Rain must not enter a litter robot through the seams of its two roof lids. Ten machines a year, one seal each.

Take the roof's centre as datum. The lids meet across the middle, and their outer ends meet fixed panels 378 mm either way. Below those three seams lie frame bars 30 mm wide, and two more run lengthwise, 215 mm either side. Each bar has an open slot, 8.2 mm wide, along the middle of its top. The lids are held 9 mm above the bars by eight studs of 7 mm, at 40 and 340 mm either way along the lengthwise bars. The fixed panels lie 10 mm above the bars. An antenna 60 mm across stands in the centre and comes up through the middle seam, in a 62 mm hole. The long side seams have their own seal, which begins 234.5 mm from the centre line.

The lids come off for service, and the seal should stay behind on the frame.

I cut the whole seal in one piece from soft closed-cell foam sheet. Open-cell foam, squeezed so little, would let the rain soak through. Five separate strips would leave butt joints at the corners, just where water collects.

The foam is 12 mm thick. In the 9 mm gap the lids squeeze it by a quarter, which takes up some unevenness. The fixed panels, at 10 mm, squeeze it by only a sixth, so the end seams need a rain test. The strips are 14 mm wide, so they fit on the 30 mm bars and cover 6 mm on either side of each 2 mm seam. But the bars' open slots would leave only 2.9 mm of foam backed along each edge, too little for a strip laid by hand. A wider strip would still hang over the lengthwise slots where it crosses them. So I ask the frame's designer for snap-in covers in all five slots, flush with the bars' tops: two lengths of 840 mm and three of 400 mm, with 9 mm gaps at the studs and the antenna's bolt. They go in before the seal is glued on, and back the strips over their full width. The cross strips end at 234.5 mm, against the side seams' own seal.

A ring, 88 mm outside and 60 mm inside, surrounds the antenna. The 30 mm bar alone would back only about a quarter of it. The rest would hang free, so the lids couldn't squeeze it, and rain would get in through the 1 mm gap round the antenna. So I also ask the frame's designer for a 1 mm aluminium disc of 88 mm, which goes under the ring and the antenna before the seal is fitted. It has a 9 mm hole in the middle for the antenna's bolt, and a 12 mm hole 22 mm behind that for the lead and its plug. On it the foam is squeezed from 12 to 8 mm, by a third. But the ring's bore only touches the antenna, and water that runs down between them would reach the disc's holes. So I have the antenna bedded on the disc in an unbroken ring of sealant, outside both holes; the lead's hole leaves 2 mm for it under the antenna's edge. This place still needs a rain test. Each stud has a 9 mm hole in a round pad of 21 mm, which keeps 6 mm of foam all round it. The underside is glued to the frame, so it stays there when a lid comes off. The model below has only the foam seal: the slot covers and the disc are pieces of the frame, and the sealant goes on with the antenna.

The part in CadQuery (millimetres):

```python
"""Roof gasket. Soft foam under the three cross seams of the lids and along both lengthwise bars, drawn as cut, with its underside at z = 0: the lids, screwed down on their studs, squeeze it by a quarter."""

import cadquery as cq

SIDES = (-1, 1)
LID_X = 378
END_Y = 236
ANTENNA_D = 60
FRAME_Y = 215
ROOF_FOAM_T = 12
ROOF_FOAM_W = 14  # backed over its full width by flush covers in the bars' slots
LID_STUD_XS = (40, 340)
LID_STUD_D = 7
TAPE_T = 3


def four(dx, dy):
    """The corners of a rectangle of these sides."""
    return [(x * dx / 2, y * dy / 2) for x in SIDES for y in SIDES]


def lid_stud_points():
    return [point for x in LID_STUD_XS for point in four(2 * x, 2 * FRAME_Y)]


strip = ROOF_FOAM_W
gasket = (
    cq.Workplane("XY")
    .rarray(1, 2 * FRAME_Y, 1, 2)
    .rect(2 * LID_X, strip)
    .extrude(ROOF_FOAM_T)
    .rarray(LID_X, 1, 3, 1)
    .rect(strip, 2 * END_Y - TAPE_T)
    .extrude(ROOF_FOAM_T)
    .pushPoints([(0, 0)])
    .circle(ANTENNA_D / 2 + strip)  # lies on a 1 mm disc of the same size, which backs it beside the bar
    .extrude(ROOF_FOAM_T)
    .pushPoints(lid_stud_points())
    .circle(LID_STUD_D / 2 + strip / 2)
    .extrude(ROOF_FOAM_T)
    .pushPoints([(0, 0)])
    .circle(ANTENNA_D / 2)
    .cutBlind(ROOF_FOAM_T)
    .pushPoints(lid_stud_points())
    .circle(LID_STUD_D / 2 + 1)
    .cutBlind(ROOF_FOAM_T)
)

result = gasket
```
